- Lid and operator panel of a cabinet built round a robot's column; 300 a year, dusty hall.
- Datum: the column's axis; x to the closed side, y to the rear. The column is 200 mm square.
- Level folds, 30 mm wide, support it along x = 200 and y = ±605. The doors' top folds end at x = -182.
- Keyed 22 mm units: buttons at x = -39, 37, 113, y = 551; lamp (-16, 430); latches (±115, -556).
- Cable grommets for 20 mm holes: (0, 190) and (70, 230). The second lies under a hose flange with M4 screws 28 mm to either side in x.
- A 240 mm square collar covers the column's gap: twelve M5 screws from above on a 220 mm square.
- Rear fold: M4 nuts at x = -130 and 140, y = 587. Door keeper: M3 screws at (-172, ±20).
- Earth stud (0, 112), hidden by the collar.
- Nobody can hold a nut underneath once it lies in place.

Three sides rest on folds, so a flat sheet is enough: 385 x 1,210 mm in S235, laser cut and powder coated, with no bend to pay for. It ends at x = -185, 3 mm over the doors' folds, which are level with the others. An edge 4 mm short of them would leave a slot about 1.15 m long, open from above, through which the hall's dust falls into the cabinet. The doors still come out with the panel in place: once their screws and the keeper are off, their tops tip outward from under it. With a door out, this edge hangs a little, and is lifted by hand as the door goes back. It can't reach much further, since the keeper's 6 mm pins go down into the folds at x = -189, 1 mm clear of it.

Thickness is 3 mm. The M4 countersinks at the rear are 2.2 mm deep and would break through 2 mm sheet. The keeper's M3 threads get six turns.

The opening is 204 mm square, which leaves 2 mm round the column for the collar to hide. Collar and hose flange screw into clinch nuts pressed into 6.4 and 5.4 mm holes, since no spanner reaches below.

The six holes for panel units are 22.5 mm with a 3.2 mm notch, so a button can't turn when its nut is tightened. The buttons stand 54 mm from the rear edge, close to the fold that takes the push of a hand.

The part in CadQuery (millimetres):

```python
"""Top panel."""

import cadquery as cq

CLEAR = {2.5: 2.9, 3: 3.4, 4: 4.5, 5: 5.5, 6: 6.6, 8: 9.0}
SINK = 2.24  # ISO 10642 head over its thread
CLINCH = {4: (5.4, 7.9, 2), 5: (6.4, 8.7, 2), 6: (8.7, 11, 4)}  # self-clinching nuts: hole, body, height
HOSE_BOLTS = 56
DECK = (730, 1210)
CABINET = (400, DECK[1])
TOP_THICK = 3
FOLD = 30
DOOR_DEPTH = 18
PEDESTAL = 200
PEDESTAL_WALL = 6
COLLAR_SCREWS = 110
BUTTONS, BUTTON_Y, LAMP_AT, LATCHES, LATCH_Y, PANEL_HOLE = (-39, 37, 113), 551, (-16, 430), (-115, 115), -556, 22.5
CABLE_AT = (0, 190)
CABLE_HOLE = 20
HOSE_AT = (70, 230)
EARTH_STUD = (6, 16)
TOP_STUD_Y = 112
KEY_NOTCH = (3.2, 13)  # IEC 60947-5-1 key recess of a 22 mm hole: width, reach from the centre
KEEPER_X = -182
KEEPER_SCREW = 10
KEEPER_PITCH = 40

END_LEFT = -CABINET[0] / 2 + DOOR_DEPTH + 2
TOP_LEFT = END_LEFT - 5  # 3 mm over the doors' folds, against dust, and 1 mm short of the keeper's pins

top_screws = [(x, CABINET[1] / 2 - FOLD + 12) for x in (-130, 140)]

collar_screws = []
for along in (-COLLAR_SCREWS, -COLLAR_SCREWS / 3, COLLAR_SCREWS / 3):
    collar_screws += [
        (along, -COLLAR_SCREWS),
        (COLLAR_SCREWS, along),
        (-along, COLLAR_SCREWS),
        (-COLLAR_SCREWS, -along),
    ]

panel = [(x, BUTTON_Y) for x in BUTTONS] + [LAMP_AT] + [(x, LATCH_Y) for x in LATCHES]
hose_bolts = [(HOSE_AT[0] + side * HOSE_BOLTS / 2, HOSE_AT[1]) for side in (-1, 1)]
keeper_pair = [(KEEPER_X + KEEPER_SCREW, side * KEEPER_PITCH / 2) for side in (-1, 1)]

opening = (
    cq.Workplane("XY")
    .rect(PEDESTAL + 4, PEDESTAL + 4)
    .extrude(TOP_THICK)
    .edges("|Z")
    .fillet(2 * PEDESTAL_WALL)
)

top = (
    cq.Workplane("XY", origin=(TOP_LEFT, 0, 0))
    .box(CABINET[0] / 2 - TOP_LEFT, CABINET[1], TOP_THICK, centered=(False, True, False))
    .edges("|Z")
    .fillet(3)
    .cut(opening)
)

result = (
    top.faces(">Z")
    .workplane(origin=(0, 0, 0))
    .pushPoints(panel)
    .hole(PANEL_HOLE)
    .pushPoints(panel)
    .rect(*KEY_NOTCH, centered=(True, False))
    .cutBlind(-TOP_THICK)
    .pushPoints([CABLE_AT, HOSE_AT])
    .hole(CABLE_HOLE)
    .pushPoints([(0, TOP_STUD_Y)])
    .hole(EARTH_STUD[0])
    .pushPoints(collar_screws)
    .hole(CLINCH[5][0])
    .pushPoints(hose_bolts)
    .hole(CLINCH[4][0])
    .pushPoints(keeper_pair)
    .hole(3)
    .pushPoints(top_screws)
    .cskHole(CLEAR[4], SINK * 4, 90)
)
```
